The body of a high-pressure switching valve holds a spring stack that presses a rotor on a stator.

- Datum: the face on which the stator sits; distances run rearward.
- Stack: rotor seal 3 mm, shaft flange 5 mm, thrust bearing 9 mm (24 mm across), four disc springs. The springs are 7 mm long when free and must be held at 5.5 mm, where they give 2,480 N.
- Stator: three M4 screws on a 30 mm circle, at 30°, 150° and 270°.
- Shaft: 9.96 mm, guided behind the springs. Its 3 mm stop pin, at 33.5 mm, must be stopped at 30° and 90° against 3 N m. The shaft comes 1.5 mm forward when the stator is off.
- Mount: 40 mm bore, shoulder at 30 mm with a 35 mm hole behind it. A coupling starts at 38.5 mm.
- A solvent leak must show outside, not reach the bearing under pressure.
- 400 a year.

The stack adds up to 3 + 5 + 9 + 5.5 = 22.5 mm, and that is the depth of the main bore. It sets the spring force: 0.1 mm too deep loses about 150 N. So bore, front face and the 10 mm shaft hole are cut in one chucking, in 303 stainless, which turns well and stands a leak of solvent.

The bore is 24.2 mm for the bearing. Behind it 13.5 mm of metal carries the springs and guides the shaft. The stator's screws take 2,480 / 3 = 830 N each over 7 mm of thread. Their circle leaves only 0.9 mm between thread and bore.

A 26 mm tail passes through the mount's shoulder. A notch in it stops the pin at both angles. It is 6 mm long, so the pin still clears its end when the shaft comes forward. A 2 mm weep hole, 3 mm behind the face, lets a leak out beside the seal.

The part in build123d (millimetres):

```python
"""Valve body. z runs forward from the face on which the stator sits, so distances rearward are negative."""

from math import cos, radians, sin
from build123d import *

VALVE_R = 20
VALVE_END = -36
SPRING_FLOOR = -22.5
BODY_STEP, STOP_ANGLES = -30, (30, 90)  # the stop pin in load and in inject
WEEP = 300
BOLT_R = 15
PORT_THREAD = 4.83
JACK_THREAD = 2.84  # 4-40 UNC
UP = (0, 0, 1)
HANG = (Align.CENTER, Align.CENTER, Align.MAX)
PITCH = {2.5: 0.45, 3: 0.5, 4: 0.7, 5: 0.5, 6: 1, 6.35: 0.907, 8: 0.5, 12: 1.5, PORT_THREAD: 0.794, JACK_THREAD: 0.635}
CUT = Mode.SUBTRACT


def facing(way, points):
    """Places whose z points out of the work."""
    return [Plane(p, z_dir=way).location for p in points]


def polar(r, angle, z=0):
    return r * cos(radians(angle)), r * sin(radians(angle)), z


NOTCH = [polar(3, sum(STOP_ANGLES) / 2 + 180)[:2]] + [tuple(Vector(polar(30, a)) + polar(1.5, a + side))[:2] for a, side in zip(STOP_ANGLES, (-90, 90))]
STATOR_SCREWS = facing(UP, [polar(BOLT_R, a, 5) for a in (30, 150, 270)])


def drill(places, d, depth=8):
    with Locations(*places):
        Cylinder(d / 2, depth, align=HANG, mode=CUT)


def tap(places, d, depth):
    """A blind thread with its core hole."""
    drill(places, d, depth)
    drill(places, round(d - PITCH[d], 1), depth + 3 * PITCH[d])


def turned(*profile):
    with BuildPart() as piece:
        with BuildSketch(Plane.XZ):
            Polygon(*profile, align=None)
        revolve(axis=Axis.Z)
    return piece.part


def valve_body_blank():
    return turned((12.1, 0), (VALVE_R - 0.02, 0), (VALVE_R - 0.02, BODY_STEP + 0.5), (VALVE_R - 0.5, BODY_STEP), (13, BODY_STEP), (13, VALVE_END),
                  (5, VALVE_END), (5, SPRING_FLOOR), (12.1, SPRING_FLOOR))


with BuildPart() as body:
    add(valve_body_blank())
    with BuildSketch(Plane.XY.offset(VALVE_END)):
        Polygon(*NOTCH, align=None)
    extrude(amount=BODY_STEP - VALVE_END, mode=CUT)  # clears the pin even with the springs free
    tap([Pos(p.position.X, p.position.Y, 0) for p in STATOR_SCREWS], 4, 9)
    drill(facing(polar(1, WEEP), [polar(VALVE_R, WEEP, -3)]), 2, 9)

result = body.part
```
